Inside a robot's wheel fork, this part carries a 1.4 kg gear motor that drives the wheel by a toothed belt. Taking the motor shaft as datum, the gearbox has a 26 mm pilot and four M5 threads on a 44 mm circle, at top, bottom and both sides; the fork's leg hides the top one from the spanner. The steel web of the fork lies 34 mm above the shaft, is 4 mm thick and has a 32.2 x 4.2 mm slot centred over it. The belt runs almost horizontally, pulls with up to 140 N, and needs at least 3 mm of adjustment along its run. The motor swings with the fork over bumps. Yearly need: 400.

The motor needs a stiff face that slides along the belt. A flat 4 mm mild steel plate, laser cut, does it and welds to the fork without a bend.

A 32 mm wide tab enters the slot in the web, so the plate locates itself for welding. Below it the plate runs down into a 31 mm radius round the shaft. The pilot opening and the three bolt holes are slots with 4 mm between their end centres, which exceeds the adjustment asked for. The pilot slot is 26.3 mm high, so it guides the motor while it slides.

Only the side and bottom threads are used, since a socket cannot reach the top one. The narrowest web, 2.1 mm, lies between the pilot slot and each side slot. Outside the side slots 4.2 mm remains, and the bolts' flanges bear above and below the 5.5 mm wide slots.

The part in CadQuery (millimetres):

```python
"""Motor plate. The motor slides in its slots to tighten the belt."""

import math
import cadquery as cq

CLEAR = {3: 3.4, 4: 4.5, 5: 5.5, 6: 6.6}  # clearance holes, ISO 273
PLATE = 4  # thickness of this plate and of the fork's web
FORK_TOP = 45
TAB = 16
MOTOR_PLATE_R = 31
MOTOR_SLIDE = 4
MOTOR_BOLTS = (0, 90, 180)  # degrees down from the axle's side: a socket reaches these past the belt; the top thread lies behind the fork's leg and stays empty
PITCH = 5
BELT_TEETH = 82
WHEEL_TEETH = 40
MOTOR_TEETH = 16
BELT_RISE = 3  # degrees from the axle up to the motor
R_WHEEL, R_MOTOR = (n * PITCH / (2 * math.pi) for n in (WHEEL_TEETH, MOTOR_TEETH))
BELT_RUN = BELT_TEETH * PITCH / 2
for _ in range(20):
    BELT_LEAN = math.atan((R_WHEEL - R_MOTOR) / BELT_RUN)
    BELT_RUN = (BELT_TEETH * PITCH - math.pi * (R_WHEEL + R_MOTOR)) / 2 - BELT_LEAN * (R_WHEEL - R_MOTOR)
CENTRES = BELT_RUN / math.cos(BELT_LEAN)
MOTOR_Z = CENTRES * math.sin(math.radians(BELT_RISE))
MOTOR_PILOT = 26
MOTOR_PCD = 44


top = FORK_TOP - PLATE - MOTOR_Z

# The sides lean in by 3 from the circle's widest points and leave the circle at this angle
side = 2 * math.atan(3 / top)
side_x, side_y = MOTOR_PLATE_R * math.cos(side), MOTOR_PLATE_R * math.sin(side)

bolts = [
    (-MOTOR_PCD / 2 * math.cos(math.radians(a)), -MOTOR_PCD / 2 * math.sin(math.radians(a)))
    for a in MOTOR_BOLTS
]

plate = (
    cq.Workplane("XY")
    .moveTo(side_x, side_y)
    .threePointArc((0, -MOTOR_PLATE_R), (-side_x, side_y))
    .lineTo(3 - MOTOR_PLATE_R, top)
    .lineTo(-TAB, top)
    .lineTo(-TAB, top + PLATE)
    .lineTo(TAB, top + PLATE)
    .lineTo(TAB, top)
    .lineTo(MOTOR_PLATE_R - 3, top)
    .close()
    .extrude(PLATE)
    .pushPoints([(0, 0)])
    .slot2D(MOTOR_SLIDE + MOTOR_PILOT + 0.3, MOTOR_PILOT + 0.3)
    .cutThruAll()
    .pushPoints(bolts)
    .slot2D(MOTOR_SLIDE + CLEAR[5], CLEAR[5])
    .cutThruAll()
)

result = plate
```
